The weight of an isolated table comes down through a steel rod with a 12 mm ball end, up to 750 N, and the ball must stand on something that keeps it centred while the support rocks a few degrees beneath it. The seat lies loose in a round pocket, 21 mm in diameter with a flat steel floor. A tube's end, 4 mm above that floor, clamps it from above; the tube's hexagonal opening is 14.1 mm across flats. The place is dry and indoors, and the ball must roll without digging in. Make 1,200 a year.

Contact pressure decides the material. A 12 mm ball in a cup of 10 mm radius under 750 N presses with about 2,000 MPa at the centre. Mild steel begins to yield under a ball at about 1.6 · 235 = 380 MPa, so it would dent and the ball would stick in its own print. I use O1 tool steel, hardened to 60 HRC.

The cup's radius is larger than the ball's, so the ball rolls as the support rocks, yet the slope brings it back to the middle. At 1.5 mm deep the cup is 10.5 mm wide, inside the tube's opening, and leaves 2.5 mm of steel below, backed by the pocket's floor.

The disc is 20.8 mm across, for 0.1 mm of play all round, and 4 mm thick to fill the clamped height. It is turned, the cup is sunk, and grinding follows hardening. Both rims are chamfered by 0.5 mm.

The model, in FreeCAD:

```python
"""Bearing plate."""

import FreeCAD as App
import Part
from FreeCAD import Vector

EDGE = 0.5
ANVIL_D = 20.8
ANVIL_T = 4
CUP_R, CUP_DEPTH = 10, 1.5


def rims(part, d, *heights):
    """The circular edges of diameter d at these heights."""
    return [e for e in part.Edges if isinstance(e.Curve, Part.Circle)
            and abs(2 * e.Curve.Radius - d) < 0.01 and any(abs(e.Curve.Center.z - z) < 0.01 for z in heights)]


anvil = Part.makeCylinder(ANVIL_D / 2, ANVIL_T)  # its cup centres the rod's ball
anvil = anvil.makeChamfer(EDGE, rims(anvil, ANVIL_D, 0, ANVIL_T))
anvil = anvil.cut(Part.makeSphere(CUP_R, Vector(0, 0, ANVIL_T - CUP_DEPTH + CUP_R)))

result = anvil
Part.show(result)
```
